A carriage must trip slot photosensors fixed along the side of its actuator. Measured from the actuator's centreline and underside, the carriage's side face is 39 mm out and has two M3 threads 14 mm apart, 38.5 mm up. The sensors' slots are 5 mm wide, centred 40 mm out, open at the top at 22.5 mm and with their floor at 14 mm. After a limit sensor trips, the carriage can run on by 9.5 mm, and the beam must stay broken throughout. There is no load but vibration and the odd knock. Numbers: 1,200 a year.

The side face is 39 mm out and the slots are centred at 40 mm, so a flat 2 mm plate screwed to the face runs exactly in the middle, with 1.5 mm on each side. It needs no bend. Laser-cut steel is stiff enough to survive a knock, and paint protects it.

The blade hangs down to 17 mm. That puts it 5.5 mm into the slots and keeps it 3 mm off their floor. It is 18 mm wide, so a beam is still covered after 9.5 mm of overrun.

The head is 23 x 9 mm, wide enough for two 3.4 mm holes 14 mm apart, which stop the blade from swinging. Corners are rounded to 1 mm.

The part in FreeCAD (millimetres):

```python
"""Sensor flag."""

import math

import FreeCAD as App
import Part
from FreeCAD import Vector

CLEARANCE = {1.6: 1.8, 2.5: 2.9, 3: 3.4, 4: 4.5}  # ISO 273 medium
FLAG_T, FLAG_W, FLAG_HEAD_H, FLAG_SCREW_Z, FLAG_SCREW_PITCH, BLADE_W, BLADE_Z, FLAG_R = 2, 23, 9, 38.5, 14, 18, 17, 1


def flag_outline():
    """The flat blank, about the middle between its screws."""
    head_x, head_y = FLAG_W / 2, FLAG_HEAD_H / 2
    blade_x, blade_y = BLADE_W / 2, BLADE_Z - FLAG_SCREW_Z
    corners = [
        Vector(-blade_x, blade_y, 0),
        Vector(blade_x, blade_y, 0),
        Vector(blade_x, -head_y, 0),
        Vector(head_x, -head_y, 0),
        Vector(head_x, head_y, 0),
        Vector(-head_x, head_y, 0),
        Vector(-head_x, -head_y, 0),
        Vector(-blade_x, -head_y, 0),
    ]

    # Every corner is square and rounded with FLAG_R
    edges = []
    for i, corner in enumerate(corners):
        before = corners[i - 1]
        after = corners[(i + 1) % len(corners)]
        back = (before - corner).normalize() * FLAG_R
        ahead = (after - corner).normalize() * FLAG_R
        middle = corner + (back + ahead) * (1 - math.sqrt(0.5))
        edges.append(Part.Arc(corner + back, middle, corner + ahead).toShape())
        edges.append(Part.LineSegment(corner + ahead, after - ahead).toShape())

    wires = [Part.Wire(edges)]
    for x in (-FLAG_SCREW_PITCH / 2, FLAG_SCREW_PITCH / 2):
        wires.append(Part.Wire(Part.makeCircle(CLEARANCE[3] / 2, Vector(x, 0, 0))))
    return Part.makeFace(wires, "Part::FaceMakerBullseye")


outline = flag_outline()
flag = outline.extrude(Vector(0, 0, FLAG_T))

result = flag
Part.show(result)
```
